- Fills the gap between the upper end of a hydraulic breaker and one of the two plates that carry it, and steadies it sideways.
- Datum: the breaker's centreline, and the joint between its cylinder and back head.
- Breaker: 88.9 mm square. The back head begins at the joint and goes up 95 mm. The pad should not bridge the joint.
- Carrier plates: inner faces 120.7 mm apart, reaching 58 mm ahead of the centreline and 92 mm behind it.
- One M16 bolt runs through both plates, 54 mm behind the centreline and 20 mm above the joint.
- Side load: about 2 kN, with constant hammering.
- Dust and water.
- 120 a year, two per machine.

The gap on each side is (120.7 − 88.9) / 2 = 15.9 mm, which is a stock plate thickness. The pad is therefore a flat laser-cut piece of 15.88 mm S355 with no machined faces, tumbled and painted.

The bolt passes behind the breaker, not through it, so the pad has to reach from the bolt across the head. It runs from 74 mm behind the centreline to 48 mm ahead and covers the head's full width. That leaves 20 mm from the bolt's centre to the pad's end.

It is 40 mm high and starts level with the joint, so it bears on the back head only. The contact is 88.9 × 40 mm, and 2 kN on it is 0.6 MPa. The hole is 17.5 mm for the M16 bolt, and the corners are rounded by 8 mm. That 1.5 mm of play lets the pad sit low or turn on its one bolt, so its lower edge is held level with the joint, or just above it, while the bolt is tightened.

CAD program (build123d, mm):

```python
"""Upper pad. X is forward from the breaker's centreline and Y is up, with the joint at Y = 730; the thickness runs along Z."""

import math
from collections import namedtuple
from build123d import *

T16 = 15.88
CLEAR = {3: 3.4, 4: 4.5, 5: 5.5, 6: 6.6, 8: 9, 10: 11, 12: 13.5, 16: 17.5, 22: 22.5}
TOP_BOLT = (-54, 750)
Eye = namedtuple("Eye", "x y r")
X, Y, Z = Vector(1, 0, 0), Vector(0, 1, 0), Vector(0, 0, 1)


def polar(r, angle, centre=(0, 0)):
    return centre[0] + r * math.cos(math.radians(angle)), centre[1] + r * math.sin(math.radians(angle))


def heading(a, b):
    return math.degrees(math.atan2(b[1] - a[1], b[0] - a[0]))


def contour(*knots):
    """A face inside an anticlockwise outline: corners (x, y), rounded corners (x, y, r), and eyes that it wraps round."""
    spans, edges = [], []
    for a, b in zip(knots, knots[1:] + knots[:1]):
        ra, rb = (k.r if isinstance(k, Eye) else 0 for k in (a, b))
        normal = heading(a, b) - math.degrees(math.acos((ra - rb) / math.dist(a[:2], b[:2])))
        spans.append([Vector(polar(ra, normal, a)), Vector(polar(rb, normal, b))])
    ways = [(b - a).normalized() for a, b in spans]
    for i, knot in enumerate(knots):
        if len(knot) == 3 and not isinstance(knot, Eye):
            back = knot[2] * math.tan(math.radians(ways[i - 1].get_angle(ways[i])) / 2)
            spans[i - 1][1] -= ways[i - 1] * back
            spans[i][0] += ways[i] * back
    for i, span in enumerate(spans):
        if (spans[i - 1][1] - span[0]).length > 1e-6:
            edges.append(Edge.make_tangent_arc(spans[i - 1][1], ways[i - 1], span[0]))
        edges.append(Edge.make_line(*span))
    face = Face(Wire(edges))
    return face if face.normal_at().Z > 0 else -face


def oblong(x0, x1, y0, y1, r=0):
    return contour(*[(x, y, r) if r else (x, y) for x, y in ((x0, y0), (x1, y0), (x1, y1), (x0, y1))])


def facing(origin, axis=Z, x_dir=None):
    """The place whose Z is axis."""
    axis = Vector(axis).normalized()
    return Plane(Vector(origin), x_dir=x_dir or (Y if abs(axis.X) > 0.9 else X - axis * axis.X), z_dir=axis).location


def holes(d, *points, axis=Z):
    """Holes right through."""
    with Locations(*[facing(p, axis) for p in points]):
        Cylinder(d / 2, 3000, mode=Mode.SUBTRACT)


with BuildPart() as p:
    extrude(oblong(TOP_BOLT[0] - 20, 48, TOP_BOLT[1] - 20, TOP_BOLT[1] + 20, 8), amount=T16)
    holes(CLEAR[16], TOP_BOLT)

result = p.part
```
